- Purpose: carries the ball joint at the top of a link in an artificial hip.
- Datum: the joint's centre, measured along the pin.
- The bearing's inner ring has an 8 mm bore and is 8 mm wide. It must stay centred.
- The fork's ears begin 9.5 mm out on each side. Their 10 mm bores run to 15 mm, then a 13.2 mm counterbore runs to the outer face at 16.5 mm.
- On the far side a pressed sleeve with an 8 mm bore fills the ear and reaches from 4 to 16.5 mm.
- The pin goes in from one side, and nothing may stand out of the fork.
- Single stance puts about 5.3 kN on the joint at every step.
- Quantity: 150 a year.

One turned piece does three jobs: it carries the ring, centres it and locks itself in the fork. The 7.98 mm shank slides through ring and sleeve. From 4 mm outward it steps up to 10.03 mm, so that its shoulder meets the ring and its outside is a press fit in the ear. A 13 mm head, 1.5 mm thick, lands in the counterbore and sets the depth, flush with the fork.

Each ear takes 2.65 kN. With the ear's middle 12.25 mm out, the shank sees 2.65 × (12.25 − 2) = 27 N m, or about 540 MPa. That calls for hardened steel, so I use 420, hardened and ground to size. At the 4 mm step the shank still sees 2.65 × (12.25 − 4) = 22 N m, or about 440 MPa, which a sharp inner corner would raise to 1100 MPa or more at every step, enough to start a fatigue crack. So this corner has a polished 0.3 mm radius, which the chamfer of the ring's bore clears and which holds the peak to about 870 MPa. The far end stops at 14.5 mm, inside the sleeve, and is chamfered to find its way in.

CAD program (CadQuery, mm):

```python
"""Upper ball pin."""

import cadquery as cq

PRESS = 0.03
PLAY = 0.04
PIN_HEAD = (13.2, 1.5)  # counterbore for the heads, which centre each ball in its gap
PIN_ROOT = 0.3  # polished radius at the shoulder, against fatigue; the chamfer of the ring's bore clears it
GE8 = (8, 16, 8, 5, 13)
UPPER_W = 33

bearing = GE8
reach = UPPER_W / 2 - PIN_HEAD[1]
head = PIN_HEAD[1]

pin_r = (bearing[0] - PLAY / 2) / 2
collar_r = (bearing[0] + 2 + PRESS) / 2
end = 0.5 - reach
shoulder = bearing[2] / 2

result = (
    cq.Workplane("XZ")
    .moveTo(0, end)
    .lineTo(pin_r - 0.5, end)
    .lineTo(pin_r, end + 0.5)
    .lineTo(pin_r, shoulder - PIN_ROOT)
    .tangentArcPoint((pin_r + PIN_ROOT, shoulder), relative=False)
    .lineTo(collar_r - 0.3, shoulder)
    .lineTo(collar_r, shoulder + 0.3)
    .lineTo(collar_r, reach)
    .lineTo(collar_r + 1.5, reach)
    .lineTo(collar_r + 1.5, reach + head)
    .lineTo(0, reach + head)
    .close()
    .revolve(360, (0, 0, 0), (0, 1, 0))
)
```
